In each finger drive of a prosthetic hand, a coil spring has to keep a cross pin at one end of a slot. The spring cannot press on the pin itself, so a small slider is needed between them.

- It slides along a round rod end of 4.45 mm diameter, by 4 mm.
- The 2 mm cross pin passes through it and through the rod end's slot, and turns in it as the finger bends.
- The spring is 5.8 mm outside, of 0.6 mm wire, and presses on one end with 5 to 11 N.
- Everything moves in a slot 6 mm wide.
- There is grease, but no seal against sweat.
- Four per hand, so 400 a year.

Between a 4.45 mm rod and a 6 mm slot there is room only for a thin ring. The collar has a bore of 4.5 mm, which slides on the rod end, and an outside of 5.8 mm, which leaves 0.1 mm a side in the slot. The wall of 0.65 mm is just wide enough to carry the spring's 0.6 mm wire on its end face.

It is turned from phosphor bronze, since it slides on the rod and turns on the pin, and damp does not hurt it.

The pin passes through a reamed cross hole of 2.04 mm in the middle of the length. At 3.8 mm long, the collar keeps 0.88 mm of material on each side of that hole. The load is only the spring's 11 N, so this is ample, and a longer collar would take length from the spring.

The model, in CadQuery:

```python
"""Spring collar."""

import cadquery as cq

RUN = 2.04
COLLAR_D, COLLAR_BORE, COLLAR_LONG = 5.8, 4.5, 3.8


def bore(part, points, d, x0=-20, x1=20):
    """Holes along x through (y, z) points, in the part that is given."""
    holes = cq.Workplane("YZ", origin=(x0, 0, 0)).pushPoints(points).circle(d / 2).extrude(x1 - x0)
    return part.cut(holes)


collar = (
    cq.Workplane("XY")
    .circle(COLLAR_D / 2)
    .circle(COLLAR_BORE / 2)
    .extrude(COLLAR_LONG / 2, both=True)
)
collar = bore(collar, [(0, 0)], RUN)

result = collar
```
